This plate joins the welding fixture to the driven hub of a rotating axis.

Datum: the rotating axis and the hub's front face; angles from one dowel.
- Hub: 148 mm across, with a 32 mm pilot that stands 23.5 mm proud. It has M12 threads at 45° and every 90° on a 72 mm circle. Two 16 mm dowels, at 0° and 180° on a 116 mm circle, stand 12 mm proud.
- Fixture: M12 screws at 0° and every 90° on a 200 mm circle, and at 90° and 270° on a 350 mm circle. Two 10 mm dowels at 0° and 180° on the 350 mm circle. All these would also fit half a turn round, so a key on the fixture allows one way only. It needs a 44 × 24 mm slot, long side parallel to the line through the dowels, centred at 138 mm radius and 18° clockwise from 0°, seen from the fixture.
- The fixture's face must lie 24 mm in front of the hub.

Loads: 4.9 kN of weight in any direction, 760 N m steady, and 2,800 N m when the brake stops a full load. Spatter falls on it, and welding current passes near. 120 a year.

Braking decides how the plate is driven. Four M12 screws at 36 mm radius hold about 4 × 75 kN × 0.15 × 0.036 m = 1.6 kN m by friction, too little for 2.8. So the two 16 mm dowels take the torque: 2,800 / (2 × 0.058) = 24 kN each. On 10.4 mm of full diameter that presses with 145 MPa, which S355 bears.

The plate is a 400 mm disc, 24 mm thick. That carries the 350 mm circle with 19 mm of steel outside the M12 threads, and gives those threads two diameters of depth. The hub's screws are sunk 13 mm, below the fixture's face. The dowel holes are blind, 14 mm deep, so that face stays closed over them. They are reamed through hub and plate together, so both dowels share the load.

The disc is cut by laser, ground flat and milled, with a through bore for the pilot and a 44 × 24 mm slot for the fixture's key. Nickel plating resists rust where paint would spoil the seat.

The model, in CadQuery:

```python
"""Headstock faceplate."""

from math import cos, radians, sin
import cadquery as cq


def polar(radius, angle):
    return radius * cos(radians(angle)), radius * sin(radians(angle))


def ring(radius, count, start=0):
    return [polar(radius, start + 360 * k / count) for k in range(count)]


LEAD = 0.5  # lead-in chamfer
CLEAR = {4: 4.5, 5: 5.5, 6: 6.6, 8: 9, 10: 11, 12: 13.5, 16: 17.5, 20: 22}
COUNTERBORE = {8: 15, 10: 18, 12: 20, 16: 25}
SUNK = {size: size + 1 for size in COUNTERBORE}  # depth of a counterbore
DOWEL = 10
FACEPLATE_D, FACEPLATE_T = 400, 24
HUB_PILOT = 32
HUB_DOWEL = 16
HUB_DOWELS = ring(58, 2)
HUB_DOWEL_HOLE = 14
FACEPLATE_SCREWS = ring(36, 4, 45)
FIXTURE_SCREWS, FIXTURE_DOWELS = [*ring(100, 4), *ring(175, 2, 90)], ring(175, 2)
KEY_SLOT, KEY_SLOT_AT = (44, 24), polar(138, -18)


def faceplate(pilot):
    r, t = FACEPLATE_D / 2, FACEPLATE_T
    return (
        cq.Workplane("XZ")
        .polyline([
            (pilot / 2 + LEAD, 0), (r - 1, 0), (r, 1), (r, t - 1),
            (r - 1, t), (pilot / 2, t), (pilot / 2, LEAD),
        ])
        .close()
        .revolve(360, (0, 0), (0, 1))
        .copyWorkplane(cq.Workplane("XY", origin=(0, 0, t)))
        .pushPoints(FIXTURE_SCREWS)
        .hole(12)
        .pushPoints(FIXTURE_DOWELS)
        .hole(DOWEL)
    )


key_slot = (
    cq.Workplane("XY")
    .center(*KEY_SLOT_AT)
    .rect(*KEY_SLOT)
    .extrude(100, both=True)
    .edges("|Z")
    .fillet(7)
)

result = (
    faceplate(HUB_PILOT)
    .copyWorkplane(cq.Workplane("XY", origin=(0, 0, FACEPLATE_T)))
    .pushPoints(FACEPLATE_SCREWS)
    .cboreHole(CLEAR[12], COUNTERBORE[12], SUNK[12])
    .copyWorkplane(cq.Workplane("XY"))
    .pushPoints(HUB_DOWELS)
    .circle(HUB_DOWEL / 2)
    .cutBlind(HUB_DOWEL_HOLE)
    .cut(key_slot)
)
```
